This plate carries a powered prosthesis's ankle drive. Five a year; dry, light. Millimetres from the ankle axis: X rearward, Y up, Z inward.

- Ankle bearing 42×9, from Z1; chain pull 3.6 kN.
- Tensioner barrels 28, Z−3.5 to 1.5, flanges 31: (3.8,70.7), (18.3,130.2). Motor cup 34, Z−7 to 2.5: (−12,186.1); two M3 set screws lock it, from 120° and 175° at Z−3.5. A chain runs down to Z3.
- Cover, at Z8: M3 at (−28.5,32), (34.5,31), (52,93), (56.5,159), (−36.5,206), (−25.5,158.5), (−31,108); 3 mm dowels (54,99), (18.5,183).
- Knee unit's 5 mm pins: (−37.5,220), (51,171.5), (32,177).
- Electronics frame, at Z−3: M3 at (−8,154.3), (27.7,149.9), (21.3,97.3), (−23.9,49.4).
- Bearing cheek, at Z−23: M4 at (−9.5,27), (13,43.5); 4 mm dowels (−22.5,17.5), (3,36.5). The angle sensor's M3 screws end at this face: 1 mm of room for their tips at (−0.4,27.2), (−15.6,22.3).
- Spring rod: bush 12×12, axis 28 behind the ankle, Z−14, leaning 7° rearward; 4.5 kN on its top face, 64 along the axis, at (35.6,60.1).
- Foot hub, radius 16: stop faces' normals at 126.6° and 150°; 8 mm pads.

Bearings, pins and spring all have to keep their places to each other, so I make one piece of 7075-T6. It is milled from plate, outer side first.

The base is 8 mm thick, which gives the bearing a 7 mm deep seat and the knee unit's pins 6.6 mm of press fit. Between the seats it is pocketed to a 2.5 mm floor, which saves mass and lets the chain run at Z3. Where the floor is too thin to hold a part, metal stands out on the other side: a 40 mm collar leaves 3 mm round the motor cup, and 32.5 mm bosses leave 2.25 mm round the tensioners.

A curved yoke, 12 mm high, stands round the foot's hub and carries one stop. It rises to a 23 mm rib for the other stop, the cheek and the spring's lug. Each stop has a pocket for its pad beside the metal shoulder.

The model, in CadQuery:

```python
"""Ankle housing."""

import math
import cadquery as cq


def polar(radius, angle, about=(0, 0)):
    return about[0] + radius * math.cos(math.radians(angle)), about[1] + radius * math.sin(math.radians(angle))


def corners(x, y):
    return [(x, y), (-x, y), (-x, -y), (x, -y)]


def waist(a, b, radius):
    """The hollow arc that blends lobe a into lobe b; a lobe is (x, y, radius)."""
    ra, rb, span = a[2] + radius, b[2] + radius, math.dist(a[:2], b[:2])
    turn = math.atan2(b[1] - a[1], b[0] - a[0]) - math.acos((ra ** 2 + span ** 2 - rb ** 2) / (2 * ra * span))
    return *polar(ra, math.degrees(turn), a), -radius


def tangents(lobes):
    """The ways at which a band, laid anticlockwise round the lobes, leaves each of them; a negative radius is a hollow."""
    return [math.degrees(math.atan2(b[1] - a[1], b[0] - a[0]) - math.acos(round((a[2] - b[2]) / math.dist(a[:2], b[:2]), 12))) for a, b in zip(lobes, lobes[1:] + lobes[:1])]


def chain_span(small, large, pitches):
    """The distance between the shafts of two sprockets at which a new chain is taut."""
    r1, r2 = [CHAIN_PITCH / 2 / math.sin(math.pi / n) for n in (small, large)]
    span = 2 * r2
    for _ in range(30):
        lean = math.asin((r2 - r1) / span)
        run = (pitches - (small + large) / 2 - (large - small) * lean / math.pi) / 2
        span = math.hypot(run * CHAIN_PITCH, r2 - r1)
    return span


TOE_DOWN, TOE_UP = 45, 25
OVERRUN = 5  # the metal stops lie this far beyond the controller's limits
CHAIN_PITCH = 6.35
BELT_SPAN = 65
ECCENTRIC, ECCENTRIC_START = 1.5, 20  # new chains are taut this many degrees from the tensioners' slack end, which leaves 2.9 mm of take-up

# the directions from the output to the second shaft, on to the first, and on to the motor
WAYS = (86.5, 76.5, 118)
OUTPUT = (0, 0)
SECOND = polar(chain_span(8, 30, 42), WAYS[0], OUTPUT)
FIRST = polar(chain_span(8, 40, 46), WAYS[1], SECOND)
MOTOR = polar(BELT_SPAN, WAYS[2], FIRST)
SECOND_SEAT = polar(ECCENTRIC, WAYS[0] + ECCENTRIC_START, SECOND)
FIRST_SEAT = polar(ECCENTRIC, WAYS[1] + ECCENTRIC_START, FIRST)

MAIN_BEARING = (25, 42, 9)  # 6905
MAIN_Z = 1
MAIN_LIP = 39  # the shoulder touches the outer ring only
LEVER_BUSH = (6, 8, 10)
ROD_BUSH = (10, 12, 12)
SEAT_TIGHT, PIN_TIGHT = 0.01, 0.02  # interference round an outer ring (N7); a pin or a bush
LEAD_IN = 0.3
LINK_PIN = 5
EAR = 6.5
LINK_FEET = [(-37.5, 220), (51, 171.5)]
PIN_FOOT = 1
PIN_END = 0.4
DRIFT_HOLE = 3.8
FLEXURE_FOOT = (32, 177)
FLOOR = 2.5
SPLIT = 8
HOUSING_EDGE = 3
WALL = 2
ANKLE_LOBE, SECOND_LOBE, FIRST_LOBE = 38, 48, 46
RIM_BOSS = 3
COLLAR, COLLAR_HEIGHT = 40, 7
LOCK_WAYS = (175, 120)
DOWEL = 3
DOWEL_FOOT = 3
MOUNT_BOSS, MOUNT_HEIGHT = 7, 3


def inner(lobe):
    return *lobe[:2], lobe[2] - WALL


SCREWS = [(-28.5, 32), (34.5, 31), (52, 93), (56.5, 159), (-36.5, 206), (-25.5, 158.5), (-31, 108)]
DOWELS = [(54, 99), (18.5, 183)]
_joint, _second, _first, _motor = (*OUTPUT, ANKLE_LOBE), (*SECOND_SEAT, SECOND_LOBE), (*FIRST_SEAT, FIRST_LOBE), (*MOTOR, 24)
_ear, _shin = (*LINK_FEET[0], EAR), (-12, 190, 30)
OUTLINE = [_shin, waist(_shin, _second, 160), _second, waist(_second, _joint, 34), _joint, waist(_joint, _second, 50), _second, _first,
           (52, 162, 9), (*LINK_FEET[1], EAR), (38, 194, -12), _motor, (-22, 219, -8), _ear]
POCKET = [inner(_second), (59, 94.5, -10), inner(_first), (20, 186, -7), inner(_motor), (-28, 184, 10.5), (-28, 172, 7.5),
          (*SCREWS[5], -RIM_BOSS), (-25, 147, 6.5), (-25, 120, 6.5), (*SCREWS[6], -RIM_BOSS)]
ANKLE_CELL = (25, 35, 170, 370)  # a lightening pocket under the bearing: radii and angles
CARRIER_BORE, CARRIER_FLANGE, FLANGE_THICK = 28, 31, 1
OUTER_BOSS, OUTER_BOSS_D = -3.5, 32.5  # top and diameter of a carrier's boss on the housing
CUP_D = 34
SPRING_X, SPRING_Z, SPRING_TILT = 28, -14, -7
BRACKET_HUB, LEVER, LEVER_WAY, LEVER_EYE = 16, 28.5, 5, 7
LUG_TOP, LUG_WIDTH, LUG_CORNER = 64, 17, 3
PAD_D, PAD_THICK, PAD_PROUD, PAD_REACH = 8, 5, 2, 23
ANKLE_STOP_WAYS = (LEVER_WAY + math.degrees(math.acos((BRACKET_HUB - LEVER_EYE) / LEVER)) + TOE_DOWN + OVERRUN, 180 - TOE_UP - OVERRUN)
YOKE_RADIUS, YOKE_INSIDE, YOKE_HEIGHT, YOKE_SHOULDER = 34.5, 21, 12, (19, 27.5)
RIB_HEIGHT, RIB_NOSE = 23, (*polar((YOKE_RADIUS + YOKE_INSIDE) / 2, 135), (YOKE_RADIUS - YOKE_INSIDE) / 2)
ANKLE_CHEEK = -27.5
CHEEK_DOWEL = (4, 12)
TIP_ROOM = 1
CHEEK_SCREWS, CHEEK_DOWELS = [(-9.5, 27), (13, 43.5)], [(-22.5, 17.5), (3, 36.5)]
SENSOR_SCREWS = [(-8, 26), (8, 26)]
SENSOR_WAY = 108
FRAME_AT = (7, 96)
FRAME_TILT = SPRING_TILT
CONTROL_SCREWS = [(22, 56), (-14, 56), (-14, 3), (25, -50)]
CHEEK_THREAD = (11, 13)
CLEARANCE = 3.4
OVER = cq.Location((0, 0, 0), (0, 1, 0), 180)
ON_FRAME = cq.Location((*FRAME_AT, 0), (0, 0, 1), FRAME_TILT) * OVER
ON_SPRING = cq.Location((0, 0, 0), (0, 0, 1), SPRING_TILT)
ON_SENSOR = cq.Location((0, 0, 0), (0, 0, 1), SENSOR_WAY - 90) * OVER


def flat(place, points):
    return [(place * cq.Location((*p, 0))).toTuple()[0][:2] for p in points]


PADS = [polar(PAD_REACH, way + side, polar(BRACKET_HUB + PAD_D / 2 - PAD_PROUD, way)) for way, side in zip(ANKLE_STOP_WAYS, (-90, 90))]
PAD_ZS = (SPRING_Z - LEVER_BUSH[2] / 2, -YOKE_HEIGHT)
MOUNTS = flat(ON_FRAME, CONTROL_SCREWS)


def outline(lobes, z):
    """The closed band laid anticlockwise round the lobes, at height z."""
    ways = tangents(lobes)
    end = polar(lobes[0][2], ways[-1], lobes[0])
    band = cq.Workplane("XY", origin=(0, 0, z)).moveTo(*end)
    for k, lobe in enumerate(lobes):
        turn = (ways[k] - ways[k - 1]) % 360 - 360 * (lobe[2] < 0)
        start, middle, stop = [polar(lobe[2], ways[k - 1] + turn * f, lobe) for f in (0, 0.5, 1)]
        if math.dist(end, start) > 0.001:
            band = band.lineTo(*start)
        band = band.threePointArc(middle, stop)
        end = stop
    return band.close()


def rounds(points, diameter, z0, z1):
    return cq.Workplane("XY", origin=(0, 0, z0)).pushPoints(points).circle(diameter / 2).extrude(z1 - z0)


def cross_hole(at, z, way, diameter, length):
    """A round that starts at a point and runs the given way in the shank's plane."""
    plane = cq.Plane(origin=(*at, z), xDir=(0, 0, 1), normal=(*polar(1, way), 0))
    return cq.Workplane(plane).circle(diameter / 2).extrude(length)


def blind_reamed(points, diameter, mouth, bottom):
    tip = bottom + math.copysign(0.6, bottom - mouth)
    return rounds(points, diameter, mouth, bottom).union(rounds(points, diameter - 0.2, mouth, tip))


def seat(at, diameter, mouth, bottom):
    """A bore with a lead-in at its mouth."""
    r = diameter / 2
    return (
        cq.Workplane("XZ", origin=(*at, 0))
        .polyline([(0, mouth), (r + LEAD_IN, mouth), (r, mouth - LEAD_IN), (r, bottom), (0, bottom)])
        .close()
        .revolve(360, (0, 0, 0), (0, 1, 0))
    )


# the stop yoke
rear, front = [[(*polar(reach, way + side, polar(BRACKET_HUB + 2, way)), 2) for reach in YOKE_SHOULDER] for way, side in zip(ANKLE_STOP_WAYS, (-90, 90))]
lug_middle = LUG_TOP - ROD_BUSH[2] / 2
lug = [(*p, LUG_CORNER) for p in flat(ON_SPRING, [(SPRING_X + x, lug_middle + y) for x, y in corners(LUG_WIDTH / 2 - LUG_CORNER, ROD_BUSH[2] / 2 - LUG_CORNER)])]
throat = (*flat(ON_SPRING, [(SPRING_X - LEVER_EYE - 1 + LUG_CORNER, LUG_TOP - ROD_BUSH[2] - LUG_CORNER)])[0], -LUG_CORNER)  # the rod's eye rises into it
yoke = (
    outline([(0, 0, YOKE_RADIUS), *front[::-1], (0, 0, -YOKE_INSIDE), RIB_NOSE], -YOKE_HEIGHT)
    .extrude(YOKE_HEIGHT)
    .union(
        outline([(0, 0, YOKE_RADIUS), RIB_NOSE, (0, 0, -YOKE_INSIDE), *rear, throat, lug[3], *lug[:2]], -RIB_HEIGHT)
        .extrude(RIB_HEIGHT)
    )
)
for pad, z in zip(PADS, PAD_ZS):
    yoke = yoke.cut(rounds([pad], PAD_D + 0.1, -RIB_HEIGHT, z + PAD_THICK))
rod_start = flat(ON_SPRING, [(SPRING_X, LUG_TOP - ROD_BUSH[2] - 1)])[0]
yoke = (
    yoke.cut(cross_hole(rod_start, SPRING_Z, 90 + SPRING_TILT, ROD_BUSH[1], ROD_BUSH[2] + 1))
    .cut(rounds(CHEEK_SCREWS, 4, -RIB_HEIGHT, CHEEK_THREAD[0] - RIB_HEIGHT))
    .cut(rounds(CHEEK_SCREWS, 3.3, -RIB_HEIGHT, CHEEK_THREAD[1] - RIB_HEIGHT))
    .cut(blind_reamed(CHEEK_DOWELS, CHEEK_DOWEL[0] - PIN_TIGHT, -RIB_HEIGHT, ANKLE_CHEEK + CHEEK_DOWEL[1]))
    .cut(rounds(flat(ON_SENSOR, SENSOR_SCREWS), CLEARANCE, -RIB_HEIGHT, TIP_ROOM - RIB_HEIGHT))
)

# the plate that carries the joint's shafts
part = (
    outline(OUTLINE, 0)
    .extrude(SPLIT)
    .faces("<Z")
    .edges()
    .fillet(HOUSING_EDGE)
    .union(yoke)
    .cut(outline(POCKET, FLOOR).extrude(SPLIT - FLOOR))  # the middle chain runs here
    .union(rounds([MOTOR], COLLAR, -COLLAR_HEIGHT, 0))
    .cut(seat(MOTOR, CUP_D, FLOOR, -COLLAR_HEIGHT))
)
for way in LOCK_WAYS:
    part = part.cut(cross_hole(polar(COLLAR / 2 - 5, way, MOTOR), -COLLAR_HEIGHT / 2, way, 3, 6))
for at in (FIRST_SEAT, SECOND_SEAT):
    part = (
        part.union(rounds([at], OUTER_BOSS_D, OUTER_BOSS, 0))
        .cut(rounds([at], CARRIER_FLANGE + 0.5, FLOOR - FLANGE_THICK, FLOOR))
        .cut(seat(at, CARRIER_BORE, FLOOR - FLANGE_THICK, OUTER_BOSS))
    )
pins = [*LINK_FEET, FLEXURE_FOOT]
part = (
    part.cut(seat(OUTPUT, MAIN_BEARING[1] - SEAT_TIGHT, SPLIT, MAIN_Z))
    .union(rounds(MOUNTS, MOUNT_BOSS, -MOUNT_HEIGHT, 0))
    .cut(rounds(MOUNTS, 3, -MOUNT_HEIGHT, SPLIT))
    .cut(rounds(SCREWS, 3, 0, SPLIT))
    .cut(blind_reamed(DOWELS, DOWEL - PIN_TIGHT, SPLIT, DOWEL_FOOT))
    .cut(blind_reamed(pins, LINK_PIN - PIN_TIGHT, SPLIT, PIN_FOOT + PIN_END))
    .cut(rounds(pins, DRIFT_HOLE, 0, SPLIT))
    .cut(rounds([OUTPUT], MAIN_LIP, 0, MAIN_Z))
)

inside, outside, start, stop = ANKLE_CELL
cell = (
    cq.Workplane("XY", origin=(0, 0, FLOOR))
    .moveTo(*polar(inside, start))
    .threePointArc(polar(inside, (start + stop) / 2), polar(inside, stop))
    .lineTo(*polar(outside, stop))
    .threePointArc(polar(outside, (start + stop) / 2), polar(outside, start))
    .close()
    .extrude(SPLIT - FLOOR)
    .edges("|Z")
    .fillet(3.5)
)

result = part.cut(cell)
```
